The hood covers a pool-cleaning robot, leads its water jet out at the top, and is what people lift it by. Datum: floor level and the robot's centre; x across, y fore and aft, z up.

- It rests on a deck 357 x 346 mm with its top at z = 138.4. M4 inserts are at x = ±172, y = ±157.
- Side plates, from x = ±173 outward, rise to z = 124.
- The outlet grille needs a 76 mm hole in a flat at z = 284.
- A cable swivel at y = 138 stands on a foot 54 mm wide (x) and 45 mm deep (y) up to z = 146, and is 45 mm wide from there up to z = 215; its 24 mm neck reaches z = 223.
- Floats reach x = ±133, y = ±33 at z = 239.
- Each side takes a handle bracket at z = 199, with three M6 screws: two 56 mm apart, the middle one 8 mm lower. Load 120 N upward each.
- Sun, chlorinated water, knocks.

Number: 2,000 a year.

A shell 371 x 363 mm and 176 mm high would need a very large injection mould for 2,000 a year. Vacuum forming needs only a one-sided tool, so I form it in ABS with a wall of 2.6 mm. Thinning at the corners must be checked on the first formings, and the sheet's life in the sun is to be tested.

Every face has to release upward. The skirt leans 3°, and so do the recessed flats under the brackets.

The rim's top is at z = 141, so its underside lies on the deck. The skirt drops to z = 108 and is cut away to 126 over the side plates, 2 mm above them. A raised box, 66 x 70 mm at its foot, covers the swivel; its top is at 222 with a 25 mm hole for the neck.

Lifting puts 240 N on four M4 screws, 60 N each. At the brackets each M6 screw passes on 40 N, which presses on 6 x 2.6 mm of sheet with 2.6 MPa.

CAD program (build123d, mm):

```python
"""Hood."""

import math
from functools import cache
from build123d import *

FINE_DRAFT = 0.6  # on deep walls, ribs and bores
CLEAR = {2.9: 3.2, 3: 3.4, 3.5: 3.8, 4: 4.5, 4.2: 4.5, 6: 6.6}  # clearance holes
HOOD_WALL = 2.6
RIM_X, RIM_Y, RIM_Z = 184, 180, 141
RIM_CORNER, RIM_EDGE, RIM_DRAFT, FOOT_BLEND = 13, 7, 3, 2
SKIRT_Z = 108
ARCH_Z, ARCH_TOP, ARCH_SLOPE, ARCH_BLEND = 126, 122, 28, 30  # the cut-out over each side plate
HOOD_SCREWS = [(sx * 172, sy * 157) for sx in (-1, 1) for sy in (-1, 1)]
PILLOW = [
    [(0, 154, 132), (42, 154, 130), (92, 153, 125), (142, 153, 122), (173, 153, 122), (175, 120, 122), (176, 56, 122), (176, 0, 122)],
    [(0, 153, 141), (40, 153, 141), (90, 152, 141), (140, 152, 141), (172, 152, 141), (174, 118, 141), (175, 55, 141), (175, 0, 141)],
    [(0, 152, 147), (36, 152, 149), (84, 151, 158), (136, 150, 162), (171, 149, 163), (173, 114, 164), (174, 53, 164), (174, 0, 164)],
    [(0, 150, 153), (30, 149, 158), (78, 143, 177), (128, 137, 192), (166, 132, 196), (170, 96, 196), (171, 47, 194), (171, 0, 194)],
    [(0, 144, 162), (24, 142, 168), (69, 129, 193), (112, 106, 217), (146, 76, 223), (162, 55, 222), (166, 30, 222), (166, 0, 222)],
]
SHIELD = [
    [(0, 143, 176), (23, 141, 179), (67, 128, 207), (109, 104, 238), (138, 71, 252), (153, 49, 252), (157, 27, 251), (157, 0, 251)],
    [(0, 128, 215), (20, 127, 217), (56, 113, 238), (86, 85, 261), (109, 56, 271), (121, 38, 273), (125, 20, 273), (125, 0, 273)],
    [(0, 100, 257), (18, 99, 258), (42, 87, 265), (62, 68, 274), (77, 47, 279), (86, 30, 280), (90, 15, 281), (90, 0, 281)],
    [(0, 62, 278), (14, 60, 279), (28, 55, 280), (41, 46, 281), (51, 36, 282), (58, 25, 282), (62, 13, 282), (63, 0, 282)],
    [(0, 36, 283), (8, 35, 283), (16, 32, 283), (22, 28, 283), (28, 22, 283), (32, 16, 283), (35, 8, 283), (36, 0, 283)],
]
STEP_BLEND = 4, 4, 5, 10, 17, 17, 17, 17  # how softly the shield steps up, from the nose to the side
DOME_SECTIONS = 3, 4, 9, 5, 4, 3, 3, 3, 4, 3, 3, 2  # sections of the loft from one guide ring to the next
DOME_POINTS = 2, 2, 2, 3, 5, 12, 10  # points of a section from one guide point to the next
OUTLET_Z, OUTLET_SEAT, OUTLET_BLEND, OUTLET_HOLE = 284, 88, 4, 76
SEAT_X, SEAT_Z, SEAT_LEAN = 160, 199, 3  # the flat under each handle bracket
SEAT_BOTTOM, SEAT_WIDEST, SEAT_HALF, SEAT_CORNER = 175, 204, 47, 10
SEAT_TAPER, SEAT_WALL, SEAT_ROOT, SEAT_LIP = 0.3, 1.7, 3, 6  # slopes of its sides and walls, blends at root and lip
SCOOP_Z, SCOOP_DEPTH, SCOOP_HALF = 214, 12, 30  # room for a handle's pivot behind the bracket
DORMER_Y, DORMER_Z, DORMER_SIZE, SWIVEL_HOLE = 135, 222, (66, 70), 25  # covers the swivel on the rear of the dome
BRACKET_HOLES = [(-28, 0), (0, -8), (28, 0)]
SWIVEL_Y = 138


def slope(height, angle=FINE_DRAFT):
    return abs(height) * math.tan(math.radians(angle))


def polar(radius, angle):
    return radius * math.cos(math.radians(angle)), radius * math.sin(math.radians(angle))


def pad(size, corner, root, tip, draft=FINE_DRAFT, mode=Mode.ADD):
    """A rectangular pad, rib or pocket along z, of that size at its root and smaller at its tip."""
    less = slope(tip - root, draft)
    with BuildPart(mode=Mode.PRIVATE) as block:
        for z, k in ((root, 0), (tip, less)):
            with BuildSketch(Plane.XY.offset(z)):
                if corner:
                    RectangleRounded(size[0] - 2 * k, size[1] - 2 * k, corner - k)
                else:
                    Rectangle(size[0] - 2 * k, size[1] - 2 * k)
        loft(ruled=True)
    add(block.part, mode=mode)


def grown(size, by):
    return size[0] + 2 * by, size[1] + 2 * by


def edges_at(part, z, radius=None):
    """The edges that lie at that height, or of these the circles of about that radius."""
    level = [e for e in part.edges() if all(abs((e @ t).Z - z) < 0.01 for t in (0, 0.5, 1))]
    return [e for e in level if radius is None or e.geom_type == GeomType.CIRCLE and abs(e.radius - radius) < 0.3]


SEAT_PLANES = [Plane((s * SEAT_X, 0, SEAT_Z), (0, s, 0), (s, 0, slope(1, SEAT_LEAN))) for s in (-1, 1)]


@cache
def dome_rings():
    """The guide rings, with those that shape the blends of the shield's step."""
    crease, shoulder = PILLOW[-1], SHIELD[0]
    beside = lambda ring, other: [tuple(Vector(p) + (Vector(q) - Vector(p)).normalized() * b) for p, q, b in zip(ring, other, STEP_BLEND)]
    riser = [tuple((Vector(p) + Vector(q)) / 2) for p, q in zip(crease, shoulder)]
    return [*PILLOW[:-1], beside(crease, PILLOW[-2]), crease, riser, shoulder, beside(shoulder, SHIELD[1]), *SHIELD[1:]]


def fair(points, t):
    """The point at t of the cubic B-spline that these points guide."""
    i = min(max(math.floor(t), 0), len(points) - 4)
    u = t - i
    weights = (1 - u) ** 3, 3 * u**3 - 6 * u**2 + 4, -3 * u**3 + 3 * u**2 + 3 * u + 1, u**3
    return [sum(w * p[k] for w, p in zip(weights, points[i:])) / 6 for k in range(3)]


def ease(value, width):
    """0 below zero and the value itself above, with a blend of that width to each side."""
    return 0 if value <= -width else value if value >= width else (value + width) ** 2 / (4 * width)


def recess_x(y, z):
    """The floor and walls of the bracket's recess: a flat seat below, a scoop above."""
    half = SEAT_HALF - SEAT_TAPER * ease(SEAT_WIDEST - z, 8)
    across, below = abs(y) - half + SEAT_CORNER, SEAT_BOTTOM + SEAT_CORNER - z
    outside = math.hypot(max(across, 0), max(below, 0)) - SEAT_CORNER
    scoop = (ease(z - SCOOP_Z, 4) - ease(z - SCOOP_Z - SCOOP_DEPTH, 8)) * math.exp(-((y / SCOOP_HALF) ** 4))
    return SEAT_X - (z - SEAT_Z) * slope(1, SEAT_LEAN) - scoop + SEAT_WALL * ease(outside, SEAT_ROOT)


@cache
def meridian(about):
    line = [fair([(-r[1][0], r[1][1], r[1][2]), *r, (r[-2][0], -r[-2][1], r[-2][2])], about) for r in dome_rings()]
    beyond = lambda a, b: [2 * p - q for p, q in zip(a, b)]
    return [beyond(line[0], line[1]), *line, beyond(line[-1], line[-2])]


def dome_point(up, about):
    """A point of the dome's skin, with the recess pressed into its side."""
    x, y, z = fair(meridian(about), up)
    return Vector(x - ease(x - recess_x(y, z), SEAT_LIP), y, z)


def under_skin(up, about, inset, d=0.01):
    normal = (dome_point(up + d, about) - dome_point(up - d, about)).cross(dome_point(up, about + d) - dome_point(up, about - d)).normalized()
    return dome_point(up, about) - normal * inset


def dome(inset):
    """The solid under the dome's skin, or under a skin that lies inset below it: a loft through rings."""
    spread = lambda counts: [i + k / n for i, n in enumerate(counts) for k in range(n)] + [len(counts)]
    ups, abouts, sections = spread(DOME_SECTIONS), spread(DOME_POINTS), []
    half_turn = abouts + [2 * abouts[-1] - a for a in abouts[-2:0:-1]]
    places = half_turn + [2 * abouts[-1] + a for a in half_turn] + [4 * abouts[-1]]
    for up in ups:
        quarter = [under_skin(up, about, inset) for about in abouts]
        if up in (ups[0], ups[-1]):
            quarter = [Vector(p.X, p.Y, quarter[-1].Z) for p in quarter]
        half = quarter + [Vector(p.X, -p.Y, p.Z) for p in quarter[-2:0:-1]]
        sections.append(Wire([Edge.make_spline(half + [Vector(-p.X, -p.Y, p.Z) for p in half], periodic=True, parameters=places)]))
    return Solid.make_loft(sections)


@cache
def hood_form(inset, bottom):
    """The hood as one solid down to z = bottom: its outside, or with inset = HOOD_WALL its inside and the forming tool."""
    with BuildPart() as dormer:
        with Locations((0, DORMER_Y)):
            pad(grown(DORMER_SIZE, -inset), 14 - inset, RIM_Z - 5, DORMER_Z - inset, RIM_DRAFT)
        fillet(edges_at(dormer, DORMER_Z - inset), 5 - inset)
    with BuildPart() as form:
        with BuildSketch(Plane.XY.offset(RIM_Z - inset)):
            RectangleRounded(2 * (RIM_X - inset), 2 * (RIM_Y - inset), RIM_CORNER - inset)
        extrude(amount=bottom - RIM_Z + inset, taper=-RIM_DRAFT)
        fillet(form.faces().sort_by(Axis.Z)[-1].edges(), RIM_EDGE - inset)
        add(dome(inset))
        rim = form.faces().filter_by(Plane.XY).filter_by_position(Axis.Z, RIM_Z - inset - 0.01, RIM_Z - inset + 0.01)[0]
        fillet(rim.inner_wires()[0].edges(), FOOT_BLEND + inset)
        add(dormer.part)
        with Locations((0, 0, OUTLET_Z - inset)):
            Cone(OUTLET_SEAT / 2 + 6 - inset / 2, OUTLET_SEAT / 2 - inset / 2, 7, align=(Align.CENTER, Align.CENTER, Align.MAX))
        fillet(edges_at(form, OUTLET_Z - inset), OUTLET_BLEND - inset)
    return form.part


def skirt_arch():
    """The cut-out of the skirt over a side plate, in y and z."""
    with BuildSketch() as arch:
        run, drop = polar(50, ARCH_SLOPE)
        Polygon((-ARCH_TOP - run, ARCH_Z - drop), (ARCH_TOP + run, ARCH_Z - drop), (ARCH_TOP, ARCH_Z), (-ARCH_TOP, ARCH_Z), align=None)
        fillet(arch.vertices().group_by(Axis.Y)[-1], ARCH_BLEND)
    return arch.sketch


with BuildPart() as hood:
    add(hood_form(0, SKIRT_Z))
    add(hood_form(HOOD_WALL, SKIRT_Z - 10), mode=Mode.SUBTRACT)
    with BuildSketch(Plane.YZ.offset(RIM_X - 6), Plane.YZ.offset(-RIM_X - 6)):
        add(skirt_arch())
    extrude(amount=12, mode=Mode.SUBTRACT)
    with Locations((0, 0, OUTLET_Z)):
        Cylinder(OUTLET_HOLE / 2, 10, mode=Mode.SUBTRACT)
    with Locations(*[(x, y, RIM_Z) for x, y in HOOD_SCREWS]):
        Cylinder(CLEAR[4] / 2, 8, mode=Mode.SUBTRACT)
    with Locations(*[seat.location * Pos(y, z) for seat in SEAT_PLANES for y, z in BRACKET_HOLES]):
        Cylinder(CLEAR[6] / 2, 8, mode=Mode.SUBTRACT)
    with Locations((0, SWIVEL_Y, DORMER_Z)):
        Cylinder(SWIVEL_HOLE / 2, 8, mode=Mode.SUBTRACT)

result = hood.part
```
